- Task: clamps the front glass in a lens barrel, and can be undone for cleaning.
- All positions are from the barrel's front rim, z = 0.
- Glass: 30 mm across, convex front face of 150 mm radius; press on it at 28 mm diameter, z = 8.16. Keep the 28 mm opening free.
- Barrel: plain mouth 32.5 mm across, then an M32 x 0.5 female thread from z = 4.5 to 9.
- An M2 screw comes in from the side at z = 3 and locks the setting. It may raise a burr.
- Nothing may stand in front of the rim.
- A technician turns it with a two-pin lens spanner.
- No outside load; dry air; reflections must be kept down. 1,000 a year.

The glass is touched at 28 mm, so the ring's bore is 28 mm and its sharp rear inner edge is the seat. With the front face 1 mm inside the rim, the length comes to 7.16 mm.

The rear 3.5 mm carries the M32 x 0.5 thread, about seven turns. The front part is a plain 31 mm rim for the lock screw. It is 1.5 mm smaller than the barrel's mouth, so a burr from the screw doesn't catch there when the ring is unscrewed. The wall there is 1.5 mm.

Two notches, 1.5 mm wide and 0.8 mm deep, lie opposite each other in the front face for the spanner.

The ring is turned from aluminium 6061-T6 tube, notched on a mill and anodised black. Its main load is the clamping of the glass.

CAD program (CadQuery, mm):

```python
"""Front retainer. Here z = 0 is the ring's own front face, 1 mm behind the barrel's rim; z runs toward the glass."""

import math
import cadquery as cq


def sag(radius, d):
    """How far a spherical face lies behind its vertex at diameter d."""
    return radius - math.copysign(math.sqrt(radius**2 - d**2 / 4), radius)


BARREL_D = 37
EDGE, LEAD = 0.2, 0.3  # broken edges, lead-in chamfers
FRONT_CLEAR = 28
FRONT_DOUBLET_X = 7.5
FRONT_DOUBLET_R = (150, -45, -142)
FRONT_CLAMP_X = FRONT_DOUBLET_X + sag(FRONT_DOUBLET_R[0], FRONT_CLEAR)
FRONT_RETAINER_X, FRONT_RETAINER_RIM = 1, 31
FRONT_RETAINER_L = FRONT_CLAMP_X - FRONT_RETAINER_X
FRONT_RETAINER_THREAD_D, FRONT_RETAINER_THREAD_START = 32, 3.7
FRONT_RETAINER_OUTSIDE = [
    (FRONT_RETAINER_RIM - 2 * EDGE, 0), (FRONT_RETAINER_RIM, EDGE), (FRONT_RETAINER_RIM, FRONT_RETAINER_THREAD_START - 0.5),
    (FRONT_RETAINER_THREAD_D, FRONT_RETAINER_THREAD_START), (FRONT_RETAINER_THREAD_D, FRONT_RETAINER_L - 0.4),
    (FRONT_RETAINER_THREAD_D - 0.8, FRONT_RETAINER_L)]
FRONT_RETAINER_INSIDE = [(FRONT_CLEAR + 2 * LEAD, 0), (FRONT_CLEAR, LEAD), (FRONT_CLEAR, FRONT_RETAINER_L)]
NOTCH_W, NOTCH_DEPTH = 1.5, 0.8  # for a lens spanner


def half_section(outside, inside, plane="XZ"):
    """Half of a turned piece, from (diameter, z) points that run from front to rear."""
    return cq.Workplane(plane).polyline([(d / 2, z) for d, z in outside + inside[::-1]]).close()


ring = (
    half_section(FRONT_RETAINER_OUTSIDE, FRONT_RETAINER_INSIDE)
    .revolve(360, (0, 0, 0), (0, 1, 0))
    .cut(cq.Workplane("XY").box(NOTCH_W, BARREL_D, NOTCH_DEPTH, centered=(True, True, False)))
)

result = ring
```
